Under each arm of a quadcopter a small lamp shows the pilot which way the craft points. Your piece closes the opening and lets the light out. It sees no load beyond handling and grass. We build 400,000 a year, half with red lamps and half with green, and want one piece for both.

Depths are below the shells' seam, at the opening's centre. The opening is a slot with round ends, 12.2 x 6.2 mm at its narrowest, and runs along the arm. Its inner end is a flat collar at 5 mm, 13.9 x 7.9 mm outside. The lamp's circuit board lies at 4.2 mm and is screwed down after your piece is in; the lamp itself faces down into the opening. A post under the board, 2.6 mm across, stands 8.6 mm outward of the opening's centre and reaches up to the board. The arm's underside is at about 11.2 mm there. It rises outward at 14 degrees and is rounded across to a 12 mm radius. The outside should look flush.

One piece for two colours has to be colourless, so it is clear polystyrene, injection moulded. Handling loads are small enough for it.

It is a cup, 12 x 6 mm with round ends, that drops into the opening from inside. Its outer face is part of a cylinder of 12 mm radius, tilted by 14 degrees, so it continues the arm's underside. The wall is 0.85 mm all over, which leaves a hollow for the lamp and cools evenly.

A flange 14.7 x 7.2 mm rests on the collar. It is 0.8 mm thick, exactly the gap from collar to board, so the board traps the lens and no screw or glue is needed. The sides have 0.5 degrees of draft, which frees the cup from the mould and eases it into the slot. The gate is at the flange's end, out of sight.

With equal ends on its flange, the lens would also drop in turned end for end, and its face would then stand 12 x tan 14° = 3 mm proud at the arm's outer end. So the flange is 1.5 mm longer at its inner end, and reaches 8.1 mm from the centre. Turned round, it strikes the board's post, whose near side is at 7.3 mm, and can't go down.

The model, in FreeCAD:

```python
"""Lamp lens."""

import math
import FreeCAD as App
import Part
from FreeCAD import Vector

ROTOR_SQUARE = 170
ARM = ROTOR_SQUARE / math.sqrt(2)  # centre to rotor axis
POD_BOTTOM = -10.7
KEEL = [(0, 31), (22, 30.7), (40, 28.2), (60, 16.8), (80, 10.8), (99, 6.9), (ARM, -POD_BOTTOM)]
LAMP_AT, LENS, LENS_TOP, LENS_FLANGE, LENS_R, LENS_TILT = 78, (12, 6), -5, 0.6, 12, 14
LENS_KEY = 1.5  # the flange's extra length at its inner end; turned round, it strikes the board's post


def tan(degrees):
    return math.tan(math.radians(degrees))


def slot(length, width, z, at=(0, 0)):
    """The outline of a round-ended slot, length x width overall, at height z."""
    x, y = at
    r = width / 2
    h = length / 2 - r
    a, b = Vector(x - h, y - r, z), Vector(x + h, y - r, z)
    c, d = Vector(x + h, y + r, z), Vector(x - h, y + r, z)
    return Part.Wire([
        Part.LineSegment(a, b).toShape(),
        Part.Arc(b, Vector(x + h + r, y, z), c).toShape(),
        Part.LineSegment(c, d).toShape(),
        Part.Arc(d, Vector(x - h - r, y, z), a).toShape(),
    ])


def pad(length, width, z0, z1, at=(0, 0), draft=0.0):
    """A rib, block or pocket: length x width at z0, and larger by its draft toward z1."""
    grow = abs(z1 - z0) * tan(draft)
    outlines = [slot(length + 2 * more, width + 2 * more, z, at) for z, more in ((z0, 0), (z1, grow))]
    return Part.makeLoft(outlines, True, True)


def fair(rows):
    """A fair curve through rows (x, y), as a function of x."""
    line = Part.BSplineCurve()
    line.interpolate(Points=[Vector(x, y, 0) for x, y in rows],
                     InitialTangent=Vector(1, 0, 0), FinalTangent=Vector(1, 0, 0))
    points = line.toShape().discretize(401)

    def value(x):
        for p, q in zip(points, points[1:]):
            if x <= q.x:
                break
        return p.y + (q.y - p.y) * (x - p.x) / (q.x - p.x)
    return value


def lens_body(wall=0.0):
    """The lens's cup, or its hollow; the face follows the underside of the arm."""
    keel = -fair(KEEL)(LAMP_AT)
    body = pad(LENS[0] - 2 * wall, LENS[1] - 2 * wall, keel - 3, LENS_TOP + 0.8, draft=0.5)
    face = Part.makeCylinder(LENS_R - wall, 3 * LENS[0], Vector(-1.5 * LENS[0], 0, LENS_R), Vector(1, 0, 0))
    face.rotate(Vector(0, 0, 0), Vector(0, 1, 0), -LENS_TILT)
    face.translate(Vector(0, 0, keel))
    return body.common(face)


cup, hollow = lens_body(), lens_body(0.85)
flange = pad(LENS[0] + 2 * LENS_FLANGE + LENS_KEY, LENS[1] + 2 * LENS_FLANGE, LENS_TOP, LENS_TOP + 0.8, (-LENS_KEY / 2, 0))
lens = cup.fuse(flange).removeSplitter().cut(hollow).removeSplitter()

result = lens
Part.show(result)
```
